- The elbow of a paint robot: swings on the lower arm, holds the forearm and four motors, and is kept at up to 8 kPa of clean air. Weight here loads the shoulder.
- Datum: elbow axis; x along the forearm, z up, y left.
- Elbow reducer: face at y −268, body 155.95 across and 42 deep, sixteen M8 on 175, flange 20 thick, screws 35 long. Motor: face at y −201, 110 pilot, M8 on 145.
- Forearm: line at y −87, z 120; flange at x 318, spigot 133.8 across, eight M10 on 152.
- Gear case with three motors: against x 285, four M6 at ±72, ±56 about that line.
- Torque 460 N m steady, 1,950 peak.
- Stop pins on the arm, 44 across with buffers, at radius 120, at −84° and 200° from square. Travel 95° up, 80° down.
- Six G1/8 air fittings underneath; M36 conduit gland at x 14, z 187.
- 300 a year.

Since its weight loads the shoulder, this is A356, sand-cast with 9 mm walls. One core forms the room, and its print is the side that a cover closes. That joint slants at 35 degrees across the housing, so the motors and the gear case go in from there.

The forearm and the gear case bolt to opposite faces of one bulkhead, 33 mm thick, with dowels for both, so the shafts and their gears stay in line. Aluminium threads need length: the M8 screws have 35 − 20 = 15 mm in the casting, nearly two diameters.

Two lugs beside the reducer meet the stop pins. With lugs 44.7 mm wide where they touch and buffers 44 mm, contact comes asin(44.4/120) = 21.7 degrees before the centres meet. Lugs at 20 and 80 degrees therefore stop the forearm 2 to 3 degrees beyond its travel. The load there is (1,950 + 460) / 0.11 = 22 kN. The air fittings sit on the sloping underside.

CAD program (CadQuery, mm):

```python
"""Elbow housing."""

import math
import cadquery as cq

FORE_Y = -87
FORE_Z = 120
STOCK = 3                                  # machining stock on castings
DRAFT = math.tan(math.radians(1))          # on cast walls
LEAD = 0.5                                 # lead-in chamfer
PITCH = {3: 0.5, 4: 0.7, 5: 0.8, 6: 1, 8: 1.25, 10: 1.5, 12: 1.75, 9.7: 0.907, 16: 1.5, 16.7: 1.337, 36: 1.5}
CORE = {3: 2.5, 4: 3.3, 5: 4.2, 6: 5, 8: 6.8, 10: 8.5, 12: 10.2, 9.7: 8.8, 16: 14.5, 16.7: 15.25, 36: 34.5}
G1_8 = 9.7
GREASE_WAY, PORT_DEPTH = 7, 10             # the drilled way behind a grease port, and the port's thread
DOWEL = (6, 20)
X = cq.Vector(1, 0, 0)
Y = cq.Vector(0, 1, 0)
CENTRE = ((0, 0),)


def sin(a):
    return math.sin(math.radians(a))


def cos(a):
    return math.cos(math.radians(a))


def face(normal, x=0, y=0, z=0):
    return cq.Plane((x, y, z), Y if abs(normal.x) > 0.99 else X, normal)


def shifted(on, x=0, y=0, z=0):
    """The same face with its origin moved along its own axes."""
    return cq.Plane(on.toWorldCoords((x, y, z)), on.xDir, on.zDir)


def polar(r, *angles):
    return tuple((r * cos(a), r * sin(a)) for a in angles)


def ring(d, count, first=0):
    return polar(d / 2, *(first + 360 * k / count for k in range(count)))


def grid(xs, ys):
    return tuple((x, y) for x in xs for y in ys)


def radial(on, r, angle, z=0):
    """The face that looks outward from the axis of another."""
    out = on.xDir * cos(angle) + on.yDir * sin(angle)
    return cq.Plane(shifted(on, z=z).origin + out * r, on.zDir, out)


def revolved(points):
    """A solid of revolution about Z from (radius, z) corners."""
    return cq.Workplane("XZ").polyline(points).close().revolve(360, (0, 0, 0), (0, 1, 0)).val()


def rod(on, d, z0, z1, d1=None):
    """A cylinder or cone along the normal of a face."""
    return revolved([(0, z0), (d / 2, z0), ((d1 or d) / 2, z1), (0, z1)]).moved(cq.Location(on))


def slab(on, z0, z1, size=3000):
    return cq.Workplane(shifted(on, z=z0)).box(size, size, z1 - z0, centered=(True, True, False))


def block(on, x, y, z0, z1, r=4, draft=2):
    """A drafted pad with round corners; x and y are (from, to) at its root."""
    def section(z):
        t = abs(z - z0) * draft * DRAFT
        corners = [(x[0] + t, y[0] + t, z), (x[1] - t, y[0] + t, z), (x[1] - t, y[1] - t, z), (x[0] + t, y[1] - t, z)]
        rim = cq.Wire.makePolygon([cq.Vector(*p) for p in corners], close=True)
        return rim.fillet2D(r, rim.Vertices())
    return cq.Solid.makeLoft([section(z0), section(z1)], True).moved(cq.Location(on))


def group(*shapes):
    """Several bodies to add or cut together."""
    return cq.Workplane().newObject(shapes)


def belt(on, circles):
    """The outline that a taut band takes round circles (x, y, r), listed anticlockwise."""
    ways = [math.degrees(math.atan2(b[1] - a[1], b[0] - a[0]) - math.acos((a[2] - b[2]) / math.dist(a[:2], b[:2])))
            for a, b in zip(circles, circles[1:] + circles[:1])]
    spot = lambda c, a: on.toWorldCoords((c[0] + c[2] * cos(a), c[1] + c[2] * sin(a)))
    edges = []
    for k, c in enumerate(circles):
        a, b = ways[k - 1], ways[k]
        edges += [cq.Edge.makeThreePointArc(spot(c, a), spot(c, a + (b - a) % 360 / 2), spot(c, b)),
                  cq.Edge.makeLine(spot(c, b), spot(circles[(k + 1) % len(circles)], b))]
    return cq.Wire.assembleEdges(edges)


def placed(on, at, tool):
    """Copies of a cutter at points of a face."""
    return cq.Workplane(on).pushPoints(at).eachpoint(lambda spot: tool.moved(spot), True)


def hole(on, at, d, depth):
    return placed(on, at, revolved([(0, 1), (d / 2, 1), (d / 2, -depth), (0, -depth)]))


def tapped(on, at, size, depth, through=False):
    if through:
        return hole(on, at, size, depth)
    r, core, end = size / 2, CORE[size] / 2, depth + 2 * PITCH[size]
    return placed(on, at, revolved([(0, 1), (r, 1), (r, -depth), (core, -depth), (core, -end), (0, -end)]))


def seat(on, d, depth, fit=False, at=CENTRE):
    r = d / 2
    mouth = [(r + LEAD, 0), (r, -LEAD)] if fit else [(r, 0)]
    return placed(on, at, revolved([(0, 0), *mouth, (r, -depth), (0, -depth)]))


def facing(on, d, at=CENTRE, stock=STOCK + 1):
    return seat(shifted(on, z=stock), d, stock, at=at)


def flat(on, x0, x1, y0, y1, stock=STOCK + 1):
    return cq.Workplane(shifted(on, x0, y0)).box(x1 - x0, y1 - y0, stock, centered=False)


def dowel_hole(on, at, dowel=DOWEL):
    """The hole that a dowel is pressed into."""
    return hole(on, at, dowel[0], dowel[1] / 2)


def between(screws, count=1):
    """Where a reducer's dowel lies on its ring of screws; the reducer has a second hole opposite."""
    return ring(2 * math.hypot(*screws[0]), count, 270)


def grease_port(on, depth, at=CENTRE):
    return [hole(on, at, GREASE_WAY, depth), tapped(on, at, G1_8, PORT_DEPTH)]


COVER_WALL = 5
RIM = 16
PORT_D = 62
PORT_THREAD = 36
ELBOW_LUGS = (20, 80)
ELBOW_HALF, ELBOW_BLEND, ELBOW_FRONT, ELBOW_FRONT_Z = 160, 56, 305, (11, 230)
ELBOW_R, ELBOW_HEEL, ELBOW_WALL = 119, (-58, 176, 76), 9
ELBOW_NEAR = FORE_Y - ELBOW_HALF
ELBOW_SPLIT = cq.Plane((272, FORE_Y + ELBOW_HALF, 0), (cos(35), sin(35), 0), (-sin(35), cos(35), 0))
ELBOW_INSET = 18
J3_BOSS_D, J3_SEAT, J3_MOTOR_Y = 196, -268, -201
J3_CASE_D, J3_CASE_DEPTH, J3_CASE_RING = 156, 42, ring(175, 16, 11.25)              # the reducer's seat
LUG_HIGH, J3_POINTER_R, J3_POINTER_SCREWS = 30, 123, grid((-7, 7), (0,))
ROOT_X, ROOT_D, ROOT_PILOT, ROOT_RING = 318, 186, 134, ring(152, 8, 22.5)
BULKHEAD_X, ROOT_DOWELS = 285, polar(76, 0, 135)                                    # dowels centre the forearm and the gear case on each other
NOSE_LUG = (80, 99), (-9, 9)
CASE_SCREWS, CASE_DOWELS = grid((-72, 72), (-56, 56)), ((-54, -60), (54, 60))
TOP_SLOPE, UNDER_SLOPE = 3.5, 25.5
LID_X = 50
LID_Y = 76
LID_RING = grid((-42, 0, 42), (-68, 68)) + grid((-42, 42), (0,))
STRIP_X, STRIP_Y = (-278, -100), (-102, -78)
CROSS_X, CROSS_Y = (-88, -64), (-102, 40)
MANIFOLD_AT, MANIFOLD_PITCH = (158, 22), 80
MANIFOLD_SCREWS = grid((-MANIFOLD_PITCH / 2, MANIFOLD_PITCH / 2), (0,))
FITTING_ROW = grid((0,), [-21 * k for k in range(6)])
VENT_AT, VENT_BOSS = (-36, -42), 16                                                 # the pressure switch stands inside, its breather outside
ELBOW_CLAMP, ELBOW_CLAMP_PITCH = cq.Plane((-51, -215, 155), (-1, 0, 1), Y), 66      # the seat of the harness clamp
ELBOW_CLAMP_SCREWS = grid((-ELBOW_CLAMP_PITCH / 2, ELBOW_CLAMP_PITCH / 2), (0,))
J3_FACE, J3_PAD = face(-Y, y=J3_SEAT), face(Y, y=J3_MOTOR_Y)
NOSE, BULKHEAD = face(X, ROOT_X, FORE_Y, FORE_Z), face(-X, BULKHEAD_X, FORE_Y, FORE_Z)
ELBOW_PORT = face(-Y, 14, -274, 187)
LID = cq.Plane((238, FORE_Y, 235.5), (cos(TOP_SLOPE), 0, -sin(TOP_SLOPE)), (sin(TOP_SLOPE), 0, cos(TOP_SLOPE)))
MANIFOLD_PAD = face(Y, MANIFOLD_AT[0], ELBOW_NEAR + 22, MANIFOLD_AT[1])
UNDERSIDE = shifted(cq.Plane((135, -189, -67.5), (cos(UNDER_SLOPE), 0, sin(UNDER_SLOPE)), (sin(UNDER_SLOPE), 0, -cos(UNDER_SLOPE))), z=-2)
TEST_PORT = face(-Y, 178, ELBOW_NEAR + 1.5, 116)
EXHAUST, VENT = shifted(UNDERSIDE, 120, -105), shifted(UNDERSIDE, *VENT_AT)
J3_PLUG_ANGLE, J3_PLUG_Y = 250, -217
J3_PLUG = radial(J3_FACE, 115.7, J3_PLUG_ANGLE, J3_SEAT - J3_PLUG_Y)                # greases the J3 reducer from the motor's side
J3_MARK = cq.Plane(radial(J3_FACE, J3_POINTER_R, ELBOW_LUGS[0], LUG_HIGH).origin, (sin(ELBOW_LUGS[0]), 0, -cos(ELBOW_LUGS[0])), -Y)
ELBOW_RIM_RING = [(-342, 111), (-456, 42), (-472, -61), (-483, -165), (-426, -239), (-270, -236), (-113, -227), (-14, -158), (-14, -88), (-22, -30)]
STRIP_HOLES = tapped(shifted(LID, z=1), grid((STRIP_X[0] + 14, STRIP_X[1] - 14), (sum(STRIP_Y) / 2,)) + grid((sum(CROSS_X) / 2,), (CROSS_Y[0] + 14, CROSS_Y[1] - 14)), 6, 15, True)
ELBOW_CUTS = dict(
    joint=[facing(J3_FACE, J3_BOSS_D + 1), seat(J3_FACE, J3_CASE_D, J3_CASE_DEPTH + 1, True),
           tapped(J3_FACE, J3_CASE_RING, 8, 18), dowel_hole(J3_FACE, between(J3_CASE_RING)), facing(ELBOW_PORT, PORT_D + 8), tapped(ELBOW_PORT, CENTRE, PORT_THREAD, 48, True),
           facing(J3_MARK, 70), tapped(J3_MARK, J3_POINTER_SCREWS, 4, 8.5), facing(TEST_PORT, 16, stock=2), tapped(TEST_PORT, CENTRE, G1_8, 13, True)],
    motor=[facing(J3_PAD, 172), seat(J3_PAD, 110, 27, True), tapped(J3_PAD, ring(145, 4, 45), 8, 15),
           facing(MANIFOLD_PAD, 24, at=MANIFOLD_SCREWS), tapped(MANIFOLD_PAD, MANIFOLD_SCREWS, 5, 12),
           facing(ELBOW_CLAMP, 24, at=ELBOW_CLAMP_SCREWS), tapped(ELBOW_CLAMP, ELBOW_CLAMP_SCREWS, 5, 10)],
    nose=[facing(NOSE, ROOT_D + 16), seat(NOSE, ROOT_PILOT, 37, True), tapped(NOSE, ROOT_RING, 10, 22), dowel_hole(NOSE, ROOT_DOWELS)],
    bulkhead=[flat(BULKHEAD, -82, 82, -74, 74), tapped(BULKHEAD, CASE_SCREWS, 6, 12), dowel_hole(BULKHEAD, CASE_DOWELS)],
    top=[flat(LID, -LID_X - 6, LID_X + 6, -LID_Y - 6, LID_Y + 6), tapped(LID, LID_RING, 5, 15, True),
         STRIP_HOLES],
    rim=[flat(ELBOW_SPLIT, -505, 15, -255, 125), tapped(ELBOW_SPLIT, ELBOW_RIM_RING, 5, 10.5)],
    underside=[cut for on, at, wall in ((UNDERSIDE, FITTING_ROW, 13), (EXHAUST, CENTRE, 13), (VENT, CENTRE, VENT_BOSS))
               for cut in (facing(on, 17, at=at), tapped(on, at, G1_8, wall, True))])
ELBOW_HOLES = grease_port(J3_PLUG, 62)


def elbow_section(y, inset, turned, front, taper):
    """The housing's side outline at y. turned: how far the blend to the side face has come in, 0 to 1."""
    t = inset + abs(y - FORE_Y) * DRAFT
    x, (low, high), (hx, hz, hr) = (front or ELBOW_FRONT - t) - 8, ELBOW_FRONT_Z, ELBOW_HEEL
    corner = (ELBOW_BLEND - inset) * turned
    return belt(face(-Y, y=y), [(0, 0, ELBOW_R - t - taper * turned), (x, low + 5 + 1.1 * t + corner, 8),
                                (x, high - 8 - t - corner, 8), (hx, hz, hr - t - taper * turned)])


def elbow_body(inset, front=0, taper=9):
    body = cq.Workplane()
    for side in (-1, 1):
        flank_y = lambda a: FORE_Y + side * (ELBOW_HALF - ELBOW_BLEND + (ELBOW_BLEND - inset) * sin(a))
        middle = [elbow_section(y, inset, 0, front, taper) for y in (FORE_Y, flank_y(0))]
        blend = [elbow_section(flank_y(a), inset, 1 - cos(a), front, taper) for a in (0, 16, 32, 48, 64, 80)]
        body = body.union(cq.Solid.makeLoft(middle, True)).union(cq.Solid.makeLoft(blend))
    return body


def elbow_shell():
    shell = elbow_body(0).union(rod(J3_FACE, J3_BOSS_D + 2, -30, STOCK, J3_BOSS_D))
    for angle in ELBOW_LUGS:
        lug = J3_FACE.rotated((0, 0, angle))
        shell = shell.union(group(
            block(lug, (99.5, 137), (-24, 24), -40, LUG_HIGH + STOCK * (angle == ELBOW_LUGS[0]), 5),
            block(lug, (85, 110), (-21, 21), -40, 0, 5)))
    return (
        shell
        .union(rod(ELBOW_PORT, PORT_D + 8, -50, STOCK, PORT_D + 2))
        .union(group(rod(NOSE, ROOT_D, -25, STOCK), block(NOSE.rotated((0, 0, 270)), *NOSE_LUG, -25, STOCK, 3, 0)))
        .union(group(block(LID, (-LID_X, LID_X), (-LID_Y, LID_Y), -8, STOCK, 8, 0),
                     block(LID, STRIP_X, STRIP_Y, -8, 1, 6, 0),
                     block(LID, CROSS_X, CROSS_Y, -8, 1, 6, 0)))
    )


def elbow_room():
    bosses = group(
        rod(J3_PAD, 192, -45, -14), rod(J3_PAD, 168, -16, STOCK),
        *(rod(shifted(MANIFOLD_PAD, *at), 22, -18, STOCK) for at in MANIFOLD_SCREWS),
        *(rod(shifted(ELBOW_CLAMP, *at), 22, -38, STOCK) for at in ELBOW_CLAMP_SCREWS),
        rod(VENT, 22, -VENT_BOSS, -4),
        block(J3_PAD.rotated((0, 0, -J3_PLUG_ANGLE)), (70, 114), (-10, 10), -42, -6),
        block(BULKHEAD, (-81, 81), (-73, 73), -9, STOCK, 12, 0))
    openings = group(
        rod(J3_FACE, J3_CASE_D - 2 * STOCK, -J3_CASE_DEPTH - 2, STOCK + 1), rod(J3_PAD, 104, -32, 10),
        rod(NOSE, ROOT_PILOT - 2 * STOCK, -45, STOCK + 1),
        block(LID, (16 - LID_X, LID_X - 16), (16 - LID_Y, LID_Y - 16), -25, STOCK + 1, 10, 0))
    return (
        elbow_body(ELBOW_WALL, BULKHEAD_X + 5)
        .cut(slab(ELBOW_SPLIT, -RIM, 600))
        .union(elbow_body(ELBOW_INSET + COVER_WALL).intersect(slab(ELBOW_SPLIT, -RIM - 2, 600)))
        .cut(bosses)
        .union(openings)
    )


housing = elbow_shell().cut(slab(ELBOW_SPLIT, STOCK, 600)).cut(elbow_room())
for cut in sum(ELBOW_CUTS.values(), []) + ELBOW_HOLES:
    housing = housing.cut(cut)

result = housing
```
